Blue lamps and a 38 kHz infrared receiver in a toy robot's head look out through one curved window, which is pushed in from the front; 200,000 are needed a year. Measured forward from the upright plane through the ears, the oval head reaches 18.3 mm and is 15.1 mm in half width, and its slot is 3.5 mm high at its ends, opens with its draft to 3.8 mm at the front, and ends on each side at a ledge that runs from 6.3 back to 4.6 mm, with 23.3 mm between the ledges in front and 23.5 mm at their rear edges. A light bow stands behind the window with its front at 16.2 mm, and the window must survive a child's fingers and not come out again.

The window has to pass blue light and infrared and bend without cracking as it goes in, so it is moulded in transparent blue PC, with a dye that is clear to infrared.

It is a bow 1.2 mm thick and 3.4 mm high, which leaves 0.1 mm in the slot at its ends and nearly 0.4 mm at the front. Its front lies at 17.5 mm, 0.8 mm below the head's surface, where fingers find no edge to pull and a table does not scratch it.

Each end has a leg 1.1 mm thick with a barb. The barbs measure 24.5 mm across, so each side bends in by about 0.6 mm on its way past the ledge and then hooks 0.5 mm behind it. Shoulders beside the legs meet the ledges' front faces and stop the window from going in too far. The outline shrinks by 0.04 mm toward the top, as draft.

The model, in CadQuery:

```python
"""Visor. A lens that snaps into the helmet's slot from the front; z = 0 is its lower edge.

y = 0 is the plane through the ears, and the front lies toward -y.
"""

import math
import cadquery as cq

WALL = 1.2
HEAD_FULL = 2.55
VISOR_H = 3.4
VISOR_HALF = 13.9
VISOR_FRONT = 17.5
VISOR_END = -6.3
CATCH_X, CATCH_Y = 11.7, -4.6  # ledges for the visor's barbs


def band(half, deep, end, inset):
    """Points along the helmet's oval at the visor, set in by inset, from y = end on the left round to the right."""
    half, deep = half - inset, deep - inset
    first = math.asin((-end / deep) ** (HEAD_FULL / 2))
    turns = [first + (math.pi - 2 * first) * k / 14 for k in range(15)]
    return [(half * math.copysign(abs(math.cos(t)) ** (2 / HEAD_FULL), math.cos(t)), -deep * math.sin(t) ** (2 / HEAD_FULL)) for t in turns]


def visor_outline(shrink, z):
    outer, inner = band(VISOR_HALF, VISOR_FRONT, VISOR_END - 0.05 - shrink, shrink), band(VISOR_HALF, VISOR_FRONT, -11, WALL - shrink)
    x, y = CATCH_X - 0.15 - shrink, CATCH_Y + 0.05 + shrink
    leg = [(x, outer[0][1]), (x, y), (x + 0.7, y), (x + 0.7, y + 0.3), (x - 0.1, y + 1.5 - 2 * shrink), (x - 1.1 + 2 * shrink, y + 1.5 - 2 * shrink), (x - 1.1 + 2 * shrink, -9.5)]
    side = [outer[0], *leg, inner[0]]
    return (
        cq.Workplane("XY", origin=(0, 0, z))
        .spline(outer)
        .polyline([(-u, v) for u, v in side])
        .spline(inner[::-1])
        .polyline(side[::-1])
        .wire()
        .val()
    )


visor = cq.Solid.makeLoft([visor_outline(0, 0), visor_outline(0.04, VISOR_H)], True)

result = cq.Workplane(obj=visor)
```
